- Insulates the lead end of a wound stator, and holds its terminals and leads. Class H heat.
- h = 0 is the stack's end face. Eight pole necks, 3.6 mm wide, at 22.5° + 45° steps; slots reach 15.1 mm out. Paper liners, 0.2 thick, stand out 0.6.
- Coils 1.3 thick lie 12.5 to 14.8 mm out.
- Two 0.5 mm pins a pole, with knurled shanks, 10.7 out and 1.55 each side of its axis, from h = 0.8 to 3.3. The 22 mm rotor can come back to h = 0.5.
- Board from h = 2.3 to 2.9, with 1.1 mm holes 14.7 out at 45°, 135°, 225° and 315°; next surface at h = 3.8.
- Four 1.3 mm leads lie side by side on the board and leave toward +y, through a window 7 wide that ends 17.9 out. The window's sill, at h = 2.9, backs the board under them. Pulls must stay off the solder.
- The cap is 32.8 mm across inside at h = 0, and 32.6 at h = 2.3. Cap bosses at x = ±13.5 reach in to h = 1.5.
- 100,000 a year.

Pins, wire guides and a lead clamp in one piece mean moulding, and class H heat means PPS-GF40. Plate, lips and lugs are 0.8 mm thick.

A plate covers the steel, its openings taking the liners' ends. Flanges 2.3 mm high keep the coils in place and carry the board. Four lips reach 2 mm into the slots and hold the piece until it is wound. The outer walls stop short of the cap's bosses.

Each pole has two lugs from h = 0.8 to 1.6, clear of the rotor at its furthest back. Their 0.46 mm holes grip the pins. A gate 1 mm wide in the inner flange lets both wire ends through to them. Four 1 mm posts end at h = 3.6, beyond the pins, so they lead the board on.

At +y a hood 6.8 mm wide fills the window. It is open toward the board, so no lead is threaded. Two round ribs sink 0.2 mm into the insulation and take the pull.

The part in FreeCAD (millimetres):

```python
"""Terminal insulator. A plain slot insulator, to which are added a wire gate and two lugs for the pins at each pole, and the lead outlet."""

import math
import FreeCAD as App
import Part
from FreeCAD import Vector

BODY_D = 36.5
REGISTER_H = 0.5
LEAD_IN, EDGE_BREAK = 0.3, 0.15
WINDOW_W = 7
POLES, POLE_TEETH, POLE_TOOTH_PITCH, POLE_TOOTH_SHARE = 8, 6, 7.05, 0.42
NECK_W = 3.6
SHOE_X = 12.3
SHOE_TIP_R = 12
YOKE_X = 15
SLOT_BACK = 15.1
ROTOR_D = 22
LINER_T, LINER_PLAY = 0.2, 0.02  # no mould here fills so thin a wall, so the slots take paper liners
LAP_PLAY = 0.05
PLATE_T, PLATE_D, PLATE_BORE, BOBBIN_R = 0.8, 32.2, 22.4, 0.3
FLANGE_W, FLANGE_H, LIP_W, LIP_H = 5.2, 2.3, 3.6, 2
POST_D = 1
POST_H = 1.3
POST_R = 14.7
TERMINAL_D, TERMINAL_X, TERMINAL_Y, TERMINAL_PRESS = 0.5, 10.7, 1.55, 0.04
LUG_W = 2.1
LUG_Z = 0.8
LUG_H = 0.8
BOARD_T = 0.6
HOOD_PLAY, CHANNEL_PLAY = 0.1, 0.1
CHEEK_Y, RIB_YS, RIB_R, LEAD_SQUEEZE = 16.1, (15.8, 16.7), 0.4, 0.2
WAYS = 4
LEAD_D = 1.3
POLE_ANGLE = 360 / POLES
POLE_ANGLES = [POLE_ANGLE * (k + 0.5) for k in range(POLES)]
LINER = LINER_T + LINER_PLAY
COIL_X0, COIL_X1, BOBBIN_W = SHOE_X + LINER, YOKE_X - LINER, NECK_W + 2 * LINER
COIL_W = COIL_X1 - COIL_X0
CHANNEL_W = WAYS * LEAD_D + CHANNEL_PLAY
WINDOW_Y = math.sqrt((BODY_D / 2) ** 2 - (WINDOW_W / 2) ** 2)


def polar(r, degrees):
    return r * math.cos(math.radians(degrees)), r * math.sin(math.radians(degrees))


def turned(point, degrees):
    c, s = polar(1, degrees)
    return point[0] * c - point[1] * s, point[0] * s + point[1] * c


def prism(points, z, height):
    """An upright prism on the given (x, y) corners."""
    corners = [Vector(x, y, z) for x, y in points]
    return Part.Face(Part.makePolygon(corners + corners[:1])).extrude(Vector(0, 0, height))


def around(shape, angles):
    """Copies of a shape that lies on +x, turned about the z axis."""
    return [shape.rotated(Vector(0, 0, 0), Vector(0, 0, 1), a) for a in angles]


LIP_ANGLES = [k * POLE_ANGLE for k in range(1, POLES, 2)]


def slot_corners(inset=0):
    """The corners of the slot that lies on +x, from one shoe tip round to the other; inset: inside a liner that thick."""
    half, shoe = POLE_ANGLE / 2, POLE_TOOTH_PITCH * (POLE_TEETH - 1 + POLE_TOOTH_SHARE) / 2
    tip, neck = polar(SHOE_TIP_R, shoe), NECK_W / 2 + inset
    slope = (SHOE_X - tip[0]) / (tip[1] - NECK_W / 2)
    lift, (c, s) = inset * math.hypot(1, slope), polar(1, half)
    shoe_back = lambda y: (SHOE_X + lift - (y - NECK_W / 2) * slope, y)
    yoke = YOKE_X - inset
    side = [turned(p, -half) for p in (shoe_back(tip[1]), shoe_back(neck), (yoke, neck), (yoke, (SLOT_BACK - inset - yoke * c) / s))]
    return side + [(x, -y) for x, y in side[::-1]]


def lip_sector(y):
    """The corners of the sector round a lip on +x. It ends y from the axes of its two poles: short of them if y is positive, past them if not."""
    side = [turned((x, y), -POLE_ANGLE / 2) for x in (SHOE_X, PLATE_D / 2 + 2)]
    return side + [(x, -y) for x, y in side[::-1]]


def plate_openings():
    """The slots in an insulator's plate, which take the liners' ends. Behind each lip the rim is open, and the wall above bridges it."""
    opening = slot_corners(-LAP_PLAY)
    slot = prism([(ROTOR_D / 2, opening[0][1]), *opening, (ROTOR_D / 2, opening[-1][1])], 0, PLATE_T)
    sector = prism(lip_sector(FLANGE_W / 2), 0, PLATE_T)
    return around(slot, [k * POLE_ANGLE for k in range(POLES)]) + around(sector, LIP_ANGLES)


def neck_rounding():
    """What is taken off the two edges of a neck, where the wire bends over the plate."""
    neck = NECK_W - 2 * LAP_PLAY
    bar = Part.makeBox(COIL_W, neck, 2 * PLATE_T, Vector(COIL_X0, -neck / 2, -PLATE_T))
    bar = bar.makeFillet(BOBBIN_R, [e for e in bar.Edges if e.BoundBox.XLength > COIL_W / 2])
    return Part.makeBox(COIL_W, BOBBIN_W, 2 * PLATE_T, Vector(COIL_X0, -BOBBIN_W / 2, 0)).cut(bar)


def make_slot_insulator():
    """z = 0 lies on the stack's end face: four lips reach into the slots, bobbin flanges and posts stand up."""
    # the disc is turned to put its seam in an open sector of the rim
    plate = Part.makeCylinder(PLATE_D / 2, PLATE_T).rotated(Vector(0, 0, 0), Vector(0, 0, 1), LIP_ANGLES[0])
    plate = plate.cut([Part.makeCylinder(PLATE_BORE / 2, PLATE_T)] + plate_openings())
    plate = plate.cut(around(neck_rounding(), POLE_ANGLES))

    wall_h = FLANGE_H - PLATE_T
    inside = [turned(corner, k * POLE_ANGLE) for k in range(POLES) for corner in slot_corners(LINER)[3:5]]
    wall = Part.makeCylinder(PLATE_D / 2, wall_h, Vector(0, 0, PLATE_T)).cut(prism(inside, PLATE_T, wall_h))
    wall = wall.common(prism(lip_sector(-FLANGE_W / 2), PLATE_T, wall_h))
    bobbin_flange = Part.makeBox(PLATE_T, FLANGE_W, wall_h, Vector(COIL_X0 - PLATE_T, -FLANGE_W / 2, PLATE_T))

    lip = Part.makeBox(PLATE_T, LIP_W, LIP_H + FLANGE_H, Vector(SLOT_BACK - LINER - PLATE_T, -LIP_W / 2, -LIP_H))
    lip = lip.makeChamfer(EDGE_BREAK, [e for e in lip.Edges if e.CenterOfMass.z < -LIP_H + EDGE_BREAK])

    post = Part.makeCylinder(POST_D / 2, POST_H, Vector(POST_R, 0, FLANGE_H))
    post = post.makeChamfer(EDGE_BREAK, [e for e in post.Edges if e.CenterOfMass.z > FLANGE_H + POST_H - EDGE_BREAK])

    return plate.fuse(around(wall, LIP_ANGLES) + around(bobbin_flange, POLE_ANGLES) + around(lip, LIP_ANGLES) + around(post, LIP_ANGLES))


def lead_hood():
    """Roof, cheeks and ribs of the lead outlet, placed as on the terminal insulator. Its mouth is flared all round."""
    half, channel, back = WINDOW_W / 2 - HOOD_PLAY, CHANNEL_W / 2, SLOT_BACK + LAP_PLAY
    roof, foot = FLANGE_H - LEAD_D - CHANNEL_PLAY, FLANGE_H + BOARD_T - HOOD_PLAY
    profile = [(back, 0), (WINDOW_Y - PLATE_T, 0), (WINDOW_Y - PLATE_T, -REGISTER_H), (WINDOW_Y, -REGISTER_H), (WINDOW_Y, roof - LEAD_IN), (WINDOW_Y - LEAD_IN, roof), (back, roof), (back, 0)]
    hood = Part.Face(Part.makePolygon([Vector(-half, y, z) for y, z in profile])).extrude(Vector(2 * half, 0, 0))
    rib_z = FLANGE_H - LEAD_D + LEAD_SQUEEZE - RIB_R
    ribs = [Part.makeCylinder(RIB_R, 2 * half, Vector(half, y, rib_z), Vector(-1, 0, 0)) for y in RIB_YS]
    cheek = prism([(channel, CHEEK_Y), (half, CHEEK_Y), (half, WINDOW_Y), (channel + LEAD_IN, WINDOW_Y), (channel, WINDOW_Y - LEAD_IN)], 0, foot)
    cheek = cheek.makeChamfer(LEAD_IN, [e for e in cheek.Edges if e.CenterOfMass.z > foot - HOOD_PLAY and e.CenterOfMass.x > half - HOOD_PLAY])
    return hood.fuse(ribs + [cheek, cheek.mirror(Vector(0, 0, 0), Vector(1, 0, 0))])


flange = COIL_X0 - PLATE_T


def terminal_lug(y):
    """A lug with its pin hole, reaching in from the bobbin flange of a pole on +x."""
    r = LUG_W / 2
    end = Part.Arc(Vector(TERMINAL_X, y + r, LUG_Z), Vector(TERMINAL_X - r, y, LUG_Z), Vector(TERMINAL_X, y - r, LUG_Z))
    sides = Part.makePolygon([Vector(TERMINAL_X, y - r, LUG_Z), Vector(flange, y - r, LUG_Z), Vector(flange, y + r, LUG_Z), Vector(TERMINAL_X, y + r, LUG_Z)])
    lug = Part.Face(Part.Wire([end.toShape()] + sides.Edges)).extrude(Vector(0, 0, LUG_H))
    return lug.cut(Part.makeCylinder((TERMINAL_D - TERMINAL_PRESS) / 2, LUG_H, Vector(TERMINAL_X, y, LUG_Z)))


gate_w = 2 * TERMINAL_Y - LUG_W
gate = Part.makeBox(2 * PLATE_T, gate_w, FLANGE_H, Vector(flange - PLATE_T / 2, -gate_w / 2, PLATE_T))
insulator = make_slot_insulator().cut(around(gate, POLE_ANGLES))
lugs = around(terminal_lug(-TERMINAL_Y), POLE_ANGLES) + around(terminal_lug(TERMINAL_Y), POLE_ANGLES)
insulator = insulator.fuse(lugs + [lead_hood()])

result = insulator.removeSplitter()
Part.show(result)
```
